In a server blade the sliding cover must make electrical contact with the side of the steel drive cage, to keep radio noise in. This part makes that contact.

Datum: the cage's outer face, midway between two fixing seats. "Behind" is toward the blade's rear.
- The seats are flat, 7 mm across, 1.4 mm high and 50 mm apart, with holes for 3 mm rivets.
- The cover slides forward 11 mm. Its tongue has its inner face 1.0 mm above the cage. It is 26 mm wide at the tip and 38 mm at the root, 2.5 mm further back.
- With the cover home, the tip is 8.5 mm behind the line of the rivets. The cover's pins let it sit up to 0.2 mm nearer the cage or further from it.
- Room: 6 mm ahead of that line and 11 mm behind it; 39 mm to each side of the middle; 3 mm above the cage.
- The tongue must enter without catching.
- 20,000 a year, for indoor use.

Contact has to build up as the cover slides, and the tongue's taper offers a way. I use a strip of 0.3 mm stainless spring steel, 77 mm long and 15.9 mm wide, stamped in a progressive die. It lies flat on the two seats and bows 1.3 mm inward between them, which leaves 0.1 mm to the cage.

The bow's floor is about 22 mm wide, and slopes rise from it on both sides. The narrow tip enters about 0.41 mm clear of them. When the cover is home, the tongue overlaps the strip by 1.9 mm, and at the strip's rear edge it is 35 mm wide. There the free slopes would stand about 0.44 mm higher than its inner face, so both slanting edges of the tongue press them down. That gives two contacts, and the edges wipe the steel each time.

The cover's play sets where the slopes lie. If they began right at the seats' edges, 21.5 mm from the middle, the press would be 0.16 mm, and with the cover 0.2 mm further out, as its pins allow, the tongue wouldn't touch them. So the bends at the head of the slopes are 19 mm from the middle, which leaves a press of about 0.24 mm even with the cover furthest out. The bends at the foot are 12 mm from the middle, and the tip enters 0.21 mm clear with the cover nearest the cage. With the foot at 11 mm it would clear by only 0.07 mm, which is too little to trust to a stamped strip.

The bends at the foot of the slopes have a 12 mm radius, which hard strip takes easily.

CAD program (FreeCAD, mm):

```python
"""Ground strip. Bowed inward; the slanting edges of the cover's tongue press on its slopes.

The brief's datum is at (50, 47, 90.8). X runs outward from the cage, Y toward the blade's rear, Z along the strip.
"""

import math

import FreeCAD as App
import Part
from FreeCAD import Vector

RIVET_HOLE = 3.1
SHEET = 1
BAY_Z = 90.8
CAGE_X = (6.8, 49)
STRIP_T, STRIP_SEAT, STRIP_Y, STRIP_BOW = 0.3, 1.4, (41.5, 57.4), 1.3
STRIP_RIVETS = [(47, BAY_Z + s * 25) for s in (-1, 1)]

x = CAGE_X[1] + SHEET + STRIP_SEAT + STRIP_T / 2
# The slopes run from 12 to 19 from the middle, so that the tongue presses on them even with the cover furthest out
miter = STRIP_T / 2 * math.tan(math.atan2(STRIP_BOW, 19 - 12) / 2)


def side(s):
    """Sharp corners of one face of the sheet: s = 1 outward, s = -1 inward."""
    seat, bow = x + s * STRIP_T / 2, x - STRIP_BOW + s * STRIP_T / 2
    m = s * miter
    return [(seat, BAY_Z - 38.5), (seat, BAY_Z - 19 + m), (bow, BAY_Z - 12 + m),
            (bow, BAY_Z + 12 - m), (seat, BAY_Z + 19 - m), (seat, BAY_Z + 38.5)]


outer, inner = side(1), side(-1)
profile = Part.makePolygon([Vector(px, STRIP_Y[0], pz) for px, pz in outer + inner[::-1] + outer[:1]])
strip = Part.Face(profile).extrude(Vector(0, STRIP_Y[1] - STRIP_Y[0], 0))

# Bends: inside radius 3 at the seats, 12 at the bow
y_mid = (STRIP_Y[0] + STRIP_Y[1]) / 2
for points, seat_r, bow_r in [(outer, 3 + STRIP_T, 12), (inner, 3, 12 + STRIP_T)]:
    for i, r in zip((1, 2, 3, 4), (seat_r, bow_r, bow_r, seat_r)):
        px, pz = points[i]
        corner = Vector(px, y_mid, pz)
        edge = min(strip.Edges, key=lambda e: e.CenterOfMass.distanceToPoint(corner))
        strip = strip.makeFillet(r, [edge])

rivet_holes = [
    Part.makeCylinder(RIVET_HOLE / 2, 2, Vector(x - 1, y, z), Vector(1, 0, 0))
    for y, z in STRIP_RIVETS
]

result = strip.cut(rivet_holes)
Part.show(result)
```
